The stud joins a centrifuge rotor's lid knob to the rotor, and lets a second stud pass through its middle. Depths are below the knob's underside.

- Knob: 12.5 mm bore through a 4.5 mm web, with a 19.5 mm well above. Washers lie on the stud at 6 mm above the underside.
- Lid: 12.2 mm bore, lower face at 4.5 mm depth. A 1 mm washer and a DIN 471 12 × 1 ring must lift it, with 0.3 mm of play.
- Rotor: M12 × 1.25 left-hand hole, top at 18.5 mm depth, usable for 7.5 mm.
- Inner stud: 6.35 mm, sliding 9 mm, with an O-ring 6.8 mm across. An 8.1 mm ring on it must be stopped at 18.85 mm depth.
- Loads: 1.1 kN pull from the lid, 2 kN push from above, or 7.9 kN from a strong hand, and 75 N when the rotor is lifted.
- Steam at 121 °C; hand-turned at every run.
- 600 a year.

The push of a strong hand decides the material. The thinnest section is the thread root round the wide part of the bore, about 29 mm², and 7.9 kN gives 272 MPa. Stainless 303 turns cleanly, but it must be cold-drawn bar, as annealed bar would yield.

The stud is 32 mm long. Its 18 × 1.5 mm head rests on the knob's web and carries the pull, and a 12.56 mm knurl below it passes the torque. A short cone leads the knurl into the bore.

The bore is 6.5 mm, which squeezes the inner stud's O-ring by 0.15 mm. At 18.85 mm depth it widens to 8.5 mm, and that step stops the 8.1 mm ring.

The thread is 9 mm long, of which 7.5 mm engages, so the lid closes in six turns. A relief 10.3 mm across ends the thread, and a 0.8 mm chamfer helps it start. The retaining ring's groove is 11.5 mm across and 1.1 mm wide.

The model, in FreeCAD:

```python
"""Lid stud."""

import math

import FreeCAD as App
import Part
from FreeCAD import Vector

BODY_H = 106
HUB_Z = 88.5
FLANGE_T = 7.5
EDGE = 0.4
LID_THREAD = 12
FLANGE_Z = HUB_Z + FLANGE_T
LID_T = 7
SEAT_TOP = 4
KNOB_H = 10
KNOB_BORE, KNOB_PRESS, KNURL_Z, WELL_DEPTH, HEAD_D, HEAD_T = 12.5, 0.06, 0.6, 5.5, 18, 1.5
THRUST_T = 1.5
SHIM_T = 1
END_PLAY = 0.3
ENGAGED, LID_THREAD_L, RELIEF_D, RELIEF_W, TIP_CHAMFER, STUD_BORE, KEEPER_ROOM_D = 7.5, 9, 10.3, 2.5, 0.8, 6.5, 8.5
CLIP_D = 11.5
CLIP_T = 1
CLIP_GROOVE_W = 1.1
KNOB_Z, HEAD_Z = LID_T + THRUST_T, KNOB_H - WELL_DEPTH + HEAD_T
CLIP_Z = SEAT_TOP - END_PLAY - SHIM_T - CLIP_T - KNOB_Z
STUD_L = BODY_H + KNOB_Z - FLANGE_Z + ENGAGED
WASHER_T = 1.6
SPLIT_T = 1.6
FLOAT = 9
KEEPER_Z = -39.3
KEEPER_T = 0.65
COLLAR_Z = HEAD_Z + 2 * WASHER_T + SPLIT_T
STEP_Z = COLLAR_Z + FLOAT + KEEPER_Z + KEEPER_T

thread_r = LID_THREAD / 2
knurl_r = (KNOB_BORE + KNOB_PRESS) / 2
relief_z = LID_THREAD_L - STUD_L
sink_depth = EDGE / math.tan(math.radians(60 / 2))

# half section as (radius, z): up the bore, over the head, down the outside
section = [
    (KEEPER_ROOM_D / 2, -STUD_L),
    (KEEPER_ROOM_D / 2, STEP_Z),
    (STUD_BORE / 2, STEP_Z),
    (STUD_BORE / 2, HEAD_Z - sink_depth),
    (STUD_BORE / 2 + EDGE, HEAD_Z),
    (HEAD_D / 2, HEAD_Z),
    (HEAD_D / 2, HEAD_Z - HEAD_T),
    (knurl_r, HEAD_Z - HEAD_T),  # knurled
    (knurl_r, KNURL_Z),
    (thread_r, 0),
    (thread_r, CLIP_Z + CLIP_GROOVE_W),
    (CLIP_D / 2, CLIP_Z + CLIP_GROOVE_W),
    (CLIP_D / 2, CLIP_Z),
    (thread_r, CLIP_Z),
    (thread_r, relief_z + RELIEF_W),
    (RELIEF_D / 2, relief_z + RELIEF_W),
    (RELIEF_D / 2, relief_z),
    (thread_r, relief_z),
    (thread_r, TIP_CHAMFER - STUD_L),
    (thread_r - TIP_CHAMFER, -STUD_L),
]
profile = Part.makePolygon([Vector(r, 0, z) for r, z in section + section[:1]])
stud = Part.Face(profile).revolve(Vector(0, 0, 0), Vector(0, 0, 1), 360)

result = stud
Part.show(result)
```
